The tilting cradle of a rover's sonar head is driven on its right and only supported on its left; this part holds the left bearing, 20 x 32 x 7 mm, and ties it to the yoke, ten a year. Measured from the tilt axis and the bearing's inner face, the yoke's arm is 28 mm high and 12 mm thick, with its near face 14 mm outboard, and ends 44.3 mm behind the axis; it has 4.5 mm holes 53 and 72 mm behind, level with the axis, and 4.02 mm dowel holes 50 and 74 mm behind, 8 mm higher. The bearing's pin ends 1 mm beyond it, the cradle's width may stray by 1 mm, and the radial load is about 35 N over ±45° of swing.

The driven side already fixes the cradle sideways, so this bearing must be free to slide or it would be forced endwise. I bore its seat 32.025 mm and 8.5 mm deep, which leaves 1.5 mm of float behind the 7 mm ring. A 28 mm bore beyond clears the pin's end, and a 5 mm floor keeps dirt out.

The part is milled from 6061. The eye is 46 mm across and 21 mm thick, with 7 mm of wall round the bearing. Its tail is 28 mm high like the yoke's arm, and is stepped down to 14 mm so that the arm laps over it.

Two M4 threads clamp the lap. Two 4 mm dowels pressed into the tail put the eye back in line after service, which screws in clearance holes wouldn't do. At 35 N strength settles nothing; the thickness is for stiffness and thread length.

The model, in FreeCAD:

```python
"""Idler eye."""

import math

import FreeCAD as App
import Part
from FreeCAD import Vector

UP = Vector(0, 0, 1)
DOWN = Vector(0, 0, -1)
BEARING_PLAY = 0.025  # thin gimbal bearings are bonded or slide
FRONT_BEARING = (20, 23.8, 32, 7)
RING_W = 26
POCKET_FLOOR = 5
YOKE_H = 28
YOKE_LAP = (44, 80)
LAP_T = 12
IDLER_D, IDLER_W = 46, 21
IDLER_FLOAT = 1.5  # the idler bearing slides in its eye and takes up the crossbar's length
DOWEL_D = 4
CORNER_R = 2
NECK_R = 12
LAP_SCREWS = [Vector(0, -y, RING_W) for y in (YOKE_LAP[0] + 9, YOKE_LAP[1] - 8)]
LAP_DOWELS = [Vector(8, -y, RING_W) for y in (YOKE_LAP[0] + 6, YOKE_LAP[1] - 6)]


def holes(shape, places, d, depth, direction=DOWN):
    for place in places:
        shape = shape.cut(Part.makeCylinder(d / 2, depth, place, direction))
    return shape


def seats(shape, places, d, depth, direction=DOWN):
    """Bores with a lead-in."""
    shape = holes(shape, places, d, depth, direction)
    for place in places:
        shape = shape.cut(Part.makeCone(d / 2 + 0.4, d / 2 - 0.1, 0.5, place, direction))
    return shape


def eye_profile():
    r = IDLER_D / 2
    half = YOKE_H / 2
    end = -YOKE_LAP[1]

    # centre of the fillet between the round eye and the straight arm
    neck_x = half + NECK_R
    neck_y = -math.sqrt((r + NECK_R) ** 2 - neck_x ** 2)
    turn = math.atan2(-neck_y, neck_x)
    round_x = neck_x * r / (r + NECK_R)
    round_y = neck_y * r / (r + NECK_R)
    diagonal = CORNER_R * math.sqrt(0.5)

    def flank(side):
        """One side of the arm, from its end up to the round eye."""
        corner_end = Vector(side * half, end + CORNER_R, 0)
        neck_start = Vector(side * half, neck_y, 0)
        corner_mid = Vector(side * (half - CORNER_R + diagonal), end + CORNER_R - diagonal, 0)
        neck_mid = Vector(
            side * (neck_x - NECK_R * math.cos(turn / 2)),
            neck_y + NECK_R * math.sin(turn / 2),
            0,
        )
        return [
            Part.Arc(Vector(side * (half - CORNER_R), end, 0), corner_mid, corner_end).toShape(),
            Part.LineSegment(corner_end, neck_start).toShape(),
            Part.Arc(neck_start, neck_mid, Vector(side * round_x, round_y, 0)).toShape(),
        ]

    bottom = Part.LineSegment(Vector(-half + CORNER_R, end, 0), Vector(half - CORNER_R, end, 0)).toShape()
    top = Part.Arc(Vector(round_x, round_y, 0), Vector(0, r, 0), Vector(-round_x, round_y, 0)).toShape()
    return Part.Face(Part.Wire([bottom] + flank(1) + [top] + flank(-1)[::-1]))


eye = eye_profile().extrude(Vector(0, 0, IDLER_W))
eye = eye.cut(
    Part.makeBox(
        YOKE_H, YOKE_LAP[1], LAP_T,
        Vector(-YOKE_H / 2, -YOKE_LAP[0] - YOKE_LAP[1], RING_W - LAP_T),
    )
)
eye = seats(eye, [Vector(0, 0, 0)], FRONT_BEARING[2] + BEARING_PLAY, FRONT_BEARING[3] + IDLER_FLOAT, UP)
eye = holes(eye, [Vector(0, 0, 0)], FRONT_BEARING[2] - 4, IDLER_W - POCKET_FLOOR, UP)
eye = holes(eye, LAP_SCREWS, 4, RING_W)
eye = holes(eye, LAP_DOWELS, DOWEL_D, RING_W)

result = eye.removeSplitter()
Part.show(result)
```
